Satellite receivers with compasses must stand clear of the power leads in a drone's arm stubs, at least 90 mm above the stub's axis. Please design the post for them: two per aircraft, 160 a year, white, out in the weather.

Heights are from the stub's axis. The stub's skin is a cone of 25.8 mm radius at the post's centre, tapering 4 degrees outwards. It is soft and mustn't be squeezed. Inside it is a metal tube of 42 mm diameter. M3 screws go down into nuts in that tube, 9 mm either side of centre along the arm, through 7.4 mm holes in the skin. An 8 mm hole between them passes the lead and its plug, and holds a grommet with a 10.2 mm rim.

The receiver is 60 mm across, 9 mm high and 32 g, on two 2.2 mm tapping screws 12.5 mm either side of centre, across the arm. A cap of 82 mm outside and 78.8 mm bore covers it, with three 2.2 mm screws at 60, 180 and 300 degrees, 3.5 mm above its lower edge.

The skin mustn't carry the clamp load, so two 5.6 mm posts under the foot pass through its holes and stand on the metal tube. The M3 screws run down through them. The rest of the foot follows the cone with 0.15 mm left for sealant.

That shape, hollow and undercut, at 160 a year suits sintered PA12, filled and painted. It needs no tool.

The stem is 32 mm across with a 1.5 mm wall. It is open inside, so a driver reaches the two screws from above, and the 8 mm lead hole lies between them. A recess in the foot clears the grommet's rim.

At 103 mm the stem has flared to a dish of 82 mm for the receiver. Two 6 mm columns take its screws. A thin rim of 78.4 mm stands 6.5 mm up inside the cap and centres it with 0.2 mm all round. Three blocks behind the rim give the cap's screws enough depth to hold.

The part in FreeCAD (millimetres):

```python
"""Mast."""

import math

import FreeCAD as App
import Part
from FreeCAD import Vector


def sind(a): return math.sin(math.radians(a))


def cosd(a): return math.cos(math.radians(a))


def tand(a): return math.tan(math.radians(a))


def polar(r, a): return (r * cosd(a), r * sind(a))


DOWN = Vector(0, 0, -1)
CLEAR = {2.2: 2.5, 2.5: 2.9, 3: 3.4, 4: 4.5}  # clearance holes
PILOT = {2.2: 1.7, 2.9: 2.3}  # pilot holes of tapping screws
BED = 0.15
STUB_D = 48
STUB_NECK = 288
STUB_FLARE = 4
MAST_S = 262
SADDLE_SCREW = 9
LEAD_HOLE = 8
SADDLE_POST = 5.6
STUB_TUBE_D = 42
MAST_D = 32
MAST_FOOT = 31
MAST_TOP = 103
CAP_D = 82
CAP_SKIRT = 7
CAP_WALL = 1.6
GNSS = (60, 9)
CAP_ANGLES = (60, 180, 300)
MAST_WALL, CAP_RIM = 1.5, 8
GNSS_SCREWS = [(0, 12.5), (0, -12.5)]


def stub_radius(s):
    return STUB_D / 2 + max(STUB_NECK - s, 0) * tand(STUB_FLARE)


def section(points):
    """A closed half section of (radius, height) points, to revolve."""
    corners = [Vector(x, 0, z) for x, z in points]
    return Part.Face(Part.makePolygon(corners + corners[:1]))


def holes_down(points, z, d, depth):
    return [Part.makeCylinder(d / 2, depth, Vector(x, y, z), DOWN) for x, y in points]


def holes_round(z, r, d, depth, angles):
    return [Part.makeCylinder(d / 2, depth, Vector(*polar(r, a), z), Vector(*polar(-1, a), 0)) for a in angles]


SADDLE_SCREWS, BUSH_Z = [(SADDLE_SCREW, 0), (-SADDLE_SCREW, 0)], stub_radius(MAST_S - LEAD_HOLE / 2 - 1)


def bed(s):
    return Part.makeCone(stub_radius(s - 25) + BED, stub_radius(s + 25) + BED, 50, Vector(-25, 0, 0), Vector(1, 0, 0))


def saddle(piece):
    """Two posts reach through the shell and stand on the stub's tube; the hole between them passes a lead's plug."""
    piece = piece.cut(bed(MAST_S))
    posts = [Part.makeCylinder(SADDLE_POST / 2, MAST_FOOT - STUB_TUBE_D / 2 + 1, Vector(x, y, STUB_TUBE_D / 2 - 1))
             for x, y in SADDLE_SCREWS]
    piece = piece.fuse(posts).removeSplitter()
    piece = piece.cut(Part.makeCylinder(STUB_TUBE_D / 2, 2 * MAST_D, Vector(-MAST_D, 0, 0), Vector(1, 0, 0)))
    return piece.cut(holes_down(SADDLE_SCREWS, MAST_FOOT, CLEAR[3], 12)
                     + holes_down([(0, 0)], BUSH_Z + 1.3, LEAD_HOLE + 3, 5))


r, rim, top = MAST_D / 2, CAP_D / 2 - CAP_WALL - 0.2, MAST_TOP
mast = section([
    (LEAD_HOLE / 2, 17), (r, 17), (r, top - 9), (r + 3, top - 5),
    (CAP_D / 2 - 4, top - 2), (CAP_D / 2, top - 1), (CAP_D / 2, top),
    (rim, top), (rim, top + CAP_SKIRT - 0.5),
    (rim - MAST_WALL, top + CAP_SKIRT - 0.5), (rim - MAST_WALL, top),
    (GNSS[0] / 2 - 4, top), (r + 2, top - 5 + MAST_WALL),
    (r - MAST_WALL, top - 8.5), (r - MAST_WALL, MAST_FOOT), (LEAD_HOLE / 2, MAST_FOOT),
]).revolve(Vector(0, 0, 0), Vector(0, 0, 1), 360)
mast = saddle(mast)

posts = [Part.makeCylinder(3, 15, Vector(x, y, top - 15)) for x, y in GNSS_SCREWS]
block = Part.makeBox(CAP_RIM - 1, 6, CAP_SKIRT - 0.5, Vector(rim - CAP_RIM, -3, top))
blocks = [block.rotated(Vector(0, 0, 0), Vector(0, 0, 1), a) for a in CAP_ANGLES]
mast = mast.fuse(posts + blocks).removeSplitter()

mast = mast.cut(holes_round(top + CAP_SKIRT / 2, CAP_D / 2, PILOT[2.2], CAP_RIM + 2.5, CAP_ANGLES)
                + holes_down(GNSS_SCREWS, top, PILOT[2.2], 8))

result = mast.removeSplitter()
Part.show(result)
```
